This is the floor of a robot vacuum's dock, on which the robot parks and has its two mop pads washed. Datum: floor level, centre line, x toward the wall.

- Wheels stand at x −39, y ±117.5, height 11, with 20 N each.
- Pads of 132 mm turn at x 63, y ±68. Their carrier discs' undersides are at height 15.2. Hold the wash water and catch the spray.
- A suction pipe dips in at x 147, y 0.
- The ramp butts at x −75, with 2.2 mm screws from below at x −66, y −150, −70 and 70.
- 2.9 mm screws from above, seats at height 11: (15, ±191), (110, ±191), (190, −143), (190, −93), (200, ±19). At height 45: (181, 16), (181, 108).
- Rear cover: horizontal screws at x 225, y ±70, height 27.
- The shell's foot, at height 15, is 424.7 wide and ends at x 234.8.
- The walls of the robot's bay, 3.2 mm thick, stand on the base at height 11, with their insides at y ±181 and x 160.
- Two mains heaters stand on it: the water heater on seats at height 11, the dryer on those at 45. The loaded dock weighs 18 kg.
- 200,000 a year.

The base has to be a watertight basin, a wheel track and a mounting plate at once. One injection moulding does all three without a seam under the water. Flame-retardant ABS suits the two mains heaters standing on it.

The floor is 3 mm thick. A hollow plateau rises to 11 mm for the wheels, with 1.8 mm ribs beneath, two of them on the wheels' centre lines. Sunk in it, two bowls of 137 mm leave the pads 2.5 mm all round and open into a common sump, where the suction pipe dips. A 6 mm kerb round the basin reaches height 17, 1.8 mm above the discs' undersides, so it catches what they throw off sideways.

Screw bosses stand outside the basin, so no screw can leak. The two tall ones are cored from below to keep their walls even. The rear cover pulls on two upright posts, which have gussets. Short ribs inside the rim locate the shell.

A groove from x 159 to 161, up to height 8, cores the wall behind the sump from below and leaves 2 mm of wall on either side. Without it the wall would be 6 mm thick, twice the floor, and split by a slit of 0.12 mm, which can't be moulded. The ribs that locate the shell join the rim up to height 15, where the shell's foot stands. Set back from the rim all the way down, they would leave a wedge of at most 0.5 mm, which can't be moulded either.

The part in CadQuery (millimetres):

```python
"""Dock base."""

import math
import cadquery as cq

DRAFT = 0.7  # degrees, on most moulded walls
SCREW, SMALL_SCREW = 2.9, 2.2  # tapping screws, ISO 7049
PILOT = 0.8  # pilot hole over screw diameter
SIDES = (-1, 1)  # the robot's left and right
DOCK_WIDTH, DOCK_DEPTH, DOCK_HEIGHT = 425, 453, 440
DOCK_BACK, DOCK_WAIST = 235, 50  # x of the back and of the widest line
DOCK_REACH, DOCK_LEAN, DOCK_BOW = 249, 60, 76  # the front, from the waist: at the floor, and what it loses over the height
SIDE_LEAN, BACK_LEAN = 5, 7
PLAN_POWER = 3.5
SHELL_WALL = 3.5
SHELL_FOOT = 15
MOUTH_FOOT = -75
HATCH_X = 225
HATCH_SCREWS = [(s * 70, 27) for s in SIDES]
PLATEAU, PLATEAU_EDGE, RAMP_LIP = 11, -42, 2
BASE_FLOOR, BASE_WALL = 3, 3
RAMP_FRONT = DOCK_BACK - DOCK_DEPTH
BAY_HALF = 181
BAY_BACK = 160
RAMP_SCREWS, RAMP_SEAT = [(-66, y) for y in (-150, -70, 70)], 1.85
FRAME_SCREWS = [(x, s * 191) for x in (15, 110) for s in SIDES]
KERB = (2.4, 6)
BASE_SEAT, DRYER_SEAT = 11, 45
DOCK_UNITS = {  # x, y, z of the foot, its angle, and the distance between its screws
    "Dryer": (181, 62, DRYER_SEAT, 90, 92), "Water heater": (190, -118, BASE_SEAT, 90, 50), "Turbidity sensor": (200, 0, BASE_SEAT, 90, 38)}
ROBOT_X = -39
TRACK = 235
MOP_X = 102
MOP_Y = 68
PAD_D = 132


def polar(r, angle, at=(0, 0)):
    return at[0] + r * math.cos(math.radians(angle)), at[1] + r * math.sin(math.radians(angle))


def discs(d, points, z0, z1, draft=DRAFT):
    """Round pieces from z0 to z1; they narrow on the way by their draft."""
    return cq.Workplane("XY", origin=(0, 0, z0)).pushPoints(points).circle(d / 2).extrude(z1 - z0, taper=draft)


def walls(x0, x1, centres, width, z0, z1):
    """Drafted walls along x, each centred on its y."""
    points = [((x0 + x1) / 2, y) for y in centres]
    return cq.Workplane("XY", origin=(0, 0, z0)).pushPoints(points).rect(x1 - x0, width).extrude(z1 - z0, taper=DRAFT)


def rounded(x0, x1, half, r, z0, z1, draft=DRAFT):
    """A drafted block with round corners, as wide to the left as to the right."""
    sketch = cq.Sketch().rect(x1 - x0, 2 * half).vertices().fillet(r)
    return cq.Workplane("XY", origin=((x0 + x1) / 2, 0, z0)).placeSketch(sketch).extrude(z1 - z0, taper=draft)


def across(points, half):
    """Extrudes a polygon of (x, z) along y, to both sides."""
    return cq.Workplane("XZ").polyline(points).close().extrude(half, both=True)


def pilots(points, mouth, floor, screw=SCREW):
    return discs(PILOT * screw, points, mouth, floor, 0)


def unit_screws(*names):
    return [polar(s * span / 2, angle, (x, y)) for x, y, _, angle, span in map(DOCK_UNITS.get, names) for s in SIDES]


def dock_plan(z, inset=0.0):
    """The dock's outline at the height z: a superellipse."""
    u = z / DOCK_HEIGHT
    front = DOCK_REACH - DOCK_LEAN * u - DOCK_BOW * u * u - inset * (1 + 0.15 * u * u)
    back, side, points = DOCK_BACK - DOCK_WAIST - BACK_LEAN * u - inset, DOCK_WIDTH / 2 - SIDE_LEAN * u - inset, []
    for k in range(48):
        c, s = polar(1, k * 7.5)
        r = 1 / (abs(c) ** PLAN_POWER + abs(s) ** PLAN_POWER) ** (1 / PLAN_POWER)
        points.append(cq.Vector(DOCK_WAIST + r * c * (back if c > 0 else front), r * s * side, z))
    return cq.Wire.assembleEdges([cq.Edge.makeSpline(points, periodic=True, parameters=list(range(49)))])


def ramp_height(x):
    return PLATEAU - (PLATEAU - RAMP_LIP) * (PLATEAU_EDGE - x) / (PLATEAU_EDGE - RAMP_FRONT)


def slope(drop=0.0):
    """All that lies under the ramp's and the plateau's top, less `drop`."""
    return across([(-240, ramp_height(-240) - drop), (PLATEAU_EDGE, PLATEAU - drop), (260, PLATEAU - drop), (260, -20), (-240, -20)], 260)


def basin(grow, z0, z1, draft=DRAFT):
    """Two bowls for the pads, and the sump behind them."""
    x = ROBOT_X + MOP_X
    body = rounded(x - 30 - grow, BAY_BACK - 3 + grow, 104 + grow, 12 + grow, z0, z1, draft)
    for s in SIDES:
        body = body.union(discs(PAD_D + 5 + 2 * grow, [(x, s * MOP_Y)], z0, z1, draft))
    return body


def plateau(inset=0.0):
    """The raised floor of the bay, or the room under it."""
    sides = rounded(MOUTH_FOOT - 9 - inset, BAY_BACK + 3 - inset, BAY_HALF + 3.5 - inset, 4, 1 - inset, 14)
    return sides.intersect(slope(inset)).cut(basin(inset, 12, -9))


def tub(inset=0.0):
    """The base's outside: it rounds under the shell."""
    sections = ((inset, 4.5), (3 + inset * 0.7, 1.8), (8, 0.5), (SHELL_FOOT + inset, 0))
    return cq.Workplane(obj=cq.Solid.makeLoft([dock_plan(z, inset + tuck) for z, tuck in sections], True))


def before_base(foot=-5):
    x = lambda z: MOUTH_FOOT + (z - 4) * math.tan(math.radians(DRAFT))
    return across([(-300, foot), (x(foot), foot), (x(30), 30), (-300, 30)], 250)


base = tub().cut(tub(BASE_FLOOR))
base = base.union(plateau()).cut(plateau(BASE_WALL))
base = base.cut(walls(BAY_BACK - 1, BAY_BACK + 1, [0], 208, -1, PLATEAU - BASE_WALL))  # cores the wall behind the sump

ribs = walls(MOUTH_FOOT + 1, -8, [s * y for y in (45, TRACK / 2) for s in SIDES], 1.8, 10.5, 0)
base = base.union(ribs.intersect(slope(1)))

# the kerb stands as high as the pads' discs and catches what they throw
kerb = basin(KERB[0], PLATEAU, PLATEAU + KERB[1]).cut(basin(0, PLATEAU, PLATEAU + KERB[1], -DRAFT))
base = base.union(kerb)

# Screw bosses with their pilot holes.
screws = FRAME_SCREWS + unit_screws("Water heater", "Turbidity sensor")
base = base.union(discs(2.1 * SCREW + 0.025 * (BASE_SEAT - 2), screws, 2, BASE_SEAT))
base = base.cut(pilots(screws, BASE_SEAT, BASE_SEAT - 8.6))

# Tall bosses, cored from below.
screws = unit_screws("Dryer")
base = base.union(discs(7 + 0.025 * DRYER_SEAT, screws, 1, DRYER_SEAT))
base = base.cut(discs(3.6 + 0.025 * DRYER_SEAT, screws, -0.5, DRYER_SEAT - 10.4))
base = base.cut(pilots(screws, DRYER_SEAT, DRYER_SEAT - 8.8))

# posts of the rear cover, with their gussets
top = HATCH_SCREWS[0][1] + 5
base = base.union(walls(HATCH_X - 4.4, HATCH_X + 0.3, [y for y, _ in HATCH_SCREWS], 12, 2, top))
gussets = walls(HATCH_X - 22, HATCH_X - 2, [y + s * 4.4 for y, _ in HATCH_SCREWS for s in SIDES], 2.4, 2, top)
base = base.union(gussets.intersect(across([(HATCH_X - 21, 2), (HATCH_X, 2), (HATCH_X, top - 1), (HATCH_X - 5, top - 1)], 90)))
base = base.cut(cq.Workplane("YZ", origin=(215, 0, 0)).pushPoints(HATCH_SCREWS).circle(PILOT * SCREW / 2).extrude(15))

for y0, y1, height in (
    (203, DOCK_WIDTH / 2 - SHELL_WALL - 0.2, SHELL_FOOT + 5),  # locate the shell
    (206, DOCK_WIDTH / 2 - BASE_WALL, SHELL_FOOT),  # join these ribs to the rim, up to the shell's foot
):
    base = base.union(
        cq.Workplane("XY", origin=(0, 0, 2.4))
        .pushPoints([(x, s * (y0 + y1) / 2) for x in (35, 75) for s in SIDES])
        .rect(2.2, y1 - y0)
        .extrude(height - 2.4, taper=DRAFT)
    )

base = base.union(discs(6.6, RAMP_SCREWS, 8.4, RAMP_SEAT + 1.8))
base = base.cut(pilots(RAMP_SCREWS, 3, 8.9, SMALL_SCREW))
base = base.cut(before_base())

result = base
```
